Hollow columns on a benchtop dispensing robot need their tops closed, so that dust and adhesive don't fall on the wires inside. Each column is 28 x 85 mm outside, with a hollow of 16 x 61 mm in the middle; a groove 4 mm wide and 1.6 mm deep runs down the centre of each 28 mm face. The closure can be leaned on with about 50 N and must come off for work on the wires; with two columns to a machine, 800 are needed a year.

A flat plate is enough. It is lasered from 2 mm 6061 sheet to the column's outline with 1 mm corners, then tumbled to take the edges off and anodised. It needs no bend and no tool.

The side walls are 6 mm thick and the end walls 12 mm, so the two M3 screws go into the end walls. They stand 6.5 mm from each end, which leaves 3.4 mm of metal between the thread and the groove. Two screws are enough to hold it and quick to undo.

For the 50 N load, take only a strip 16 mm wide across the 16 mm hollow: 50 x 16 / 4 = 200 N mm over 10.7 mm³ gives 19 MPa, which is low for this alloy.

CAD program (build123d, mm):

```python
"""Column cap."""

import math
from build123d import *

UP = (0, 0, 1)
RIGHT = (1, 0, 0)
BACK = (0, 1, 0)
CLEAR = {3: 3.4, 4: 4.5, 5: 5.5, 6: 6.6, 8: 9}
COLUMN_W = 28
COLUMN_D = 85
CAP_T = 2
COLUMN_WALLS = (6, 12)


def facing(point, way):
    """A place whose +z points along way."""
    return Plane(origin=point, z_dir=way).location


def outline(points, *holes):
    """A sketch through (x, y) corners; a third number rounds that corner."""
    with BuildSketch() as sketch:
        Polygon(*(p[:2] for p in points), align=None)
        for radius in sorted({p[2] for p in points if len(p) > 2}):
            corners = [p[:2] for p in points if p[2:] == (radius,)]
            fillet([v for v in sketch.vertices() if any(math.dist(c, (v.X, v.Y)) < 1e-6 for c in corners)], radius)
        for hole in holes:
            add(outline(hole), mode=Mode.SUBTRACT)
    return sketch.sketch


def corners(x0, x1, y0, y1, r=0):
    return [(x, y, r) if r else (x, y) for x, y in ((x0, y0), (x1, y0), (x1, y1), (x0, y1))]


def slab(sketch, axis, start, end, mode=Mode.ADD, taper=0):
    """Extrudes a sketch along x (drawn in y, z), y (drawn in x, z) or z."""
    plane = {"x": Plane.YZ.offset(start), "y": Plane.XZ.offset(-start), "z": Plane.XY.offset(start)}[axis]
    way = Vector({"x": RIGHT, "y": BACK, "z": UP}[axis]) * math.copysign(1, end - start)
    faces = [f if f.normal_at().dot(way) > 0 else -f for f in (plane * sketch).faces()]
    extrude(faces, amount=abs(end - start), taper=taper, mode=mode)


def boss(points, way, d, length, mode=Mode.ADD, tip=None):
    with Locations(*(facing(p, way) for p in points)):
        if tip is None:
            Cylinder(d / 2, length, align=(Align.CENTER, Align.CENTER, Align.MIN), mode=mode)
        else:
            Cone(d / 2, tip / 2, length, align=(Align.CENTER, Align.CENTER, Align.MIN), mode=mode)


def drill(points, way, d, depth):
    boss(points, way, d, depth, Mode.SUBTRACT)


CAP_SCREWS = [(COLUMN_W / 2, y) for y in (COLUMN_WALLS[1] / 2 + 0.5, COLUMN_D - COLUMN_WALLS[1] / 2 - 0.5)]

with BuildPart() as cap:
    slab(outline(corners(0, COLUMN_W, 0, COLUMN_D, 1)), "z", 0, CAP_T)
    drill([(x, y, 0) for x, y in CAP_SCREWS], UP, CLEAR[3], CAP_T)

result = cap.part
```
